- One half of a clamp that grips a horizontal aluminium tube on a boat hoist. The other half, on the tube's far side, carries a support for the hull.
- The tube is 127 mm high and 76 mm wide, with 3.2 mm walls.
- Two 3/8 in bolts cross above and below the tube, 137.5 mm apart, the upper one resting on it. Nuts, spring washers and 20.6 mm washers tighten against this part.
- Each bolt pulls with up to 10 kN.
- The clamp is slackened and slid along the tube to suit the craft, by hand and with a socket.
- People lean over it, and it is often under fresh water.
- Four per hoist, 2,000 a year.

Both bolts pass outside the tube, so they bend this part over its edges. The lever is only about 5 mm, but 10 kN makes that 52 N·m. A flat strip, 57 mm wide and 4.76 mm thick, would see about 240 MPa and take a set.

Folding its long sides out into flanges cures that with the same sheet. As a channel 32 mm deep it sees about 23 MPa. The flanges point away from the tube, so the flat back lies on it, and the nuts sit in a trough 47 mm wide with room for a socket.

The sheet is 5052, laser-cut and bent to a 6.35 mm inside radius. The length is 165.5 mm, with 14 mm beyond each bolt. Plain 10.3 mm holes do, since the upper bolt locates the clamp by lying on the tube. The flanges' corners are rounded to 6 mm for the sake of hands and shins.

The part in CadQuery (millimetres):

```python
"""Backplate."""

import cadquery as cq

SHEET = 4.76
SHEET_R = 6.35
SMALL_HOLE = 10.3
CHANNEL_W = 57
CHANNEL_D = 32
CHANNEL_END = 14
CHANNEL_CORNER = 6
BUNK_BOLT_PITCH = 137.5


def channel(width, height, depth, t, radius, corner=0):
    """A folded channel that stands on z = 0, its back on y = 0 and its flanges toward -y; corner rounds the flanges' tips."""
    inside = (
        cq.Workplane("XY", origin=(0, -depth, 0))
        .box(width - 2 * t, depth - t, height, centered=(True, False, False))
        .edges("|Z and >Y")
        .fillet(radius)
    )
    part = (
        cq.Workplane("XY", origin=(0, -depth, 0))
        .box(width, depth, height, centered=(True, False, False))
        .edges("|Z and >Y")
        .fillet(t + radius)
        .cut(inside)
    )
    if corner:
        part = part.edges("|X and <Y").fillet(corner)
    return part


holes = (
    cq.Workplane("XZ")
    .pushPoints([(0, CHANNEL_END), (0, CHANNEL_END + BUNK_BOLT_PITCH)])
    .circle(SMALL_HOLE / 2)
    .extrude(SHEET)
)

plate = channel(
    CHANNEL_W, BUNK_BOLT_PITCH + 2 * CHANNEL_END, CHANNEL_D, SHEET, SHEET_R, corner=CHANNEL_CORNER
).cut(holes)

result = plate
```
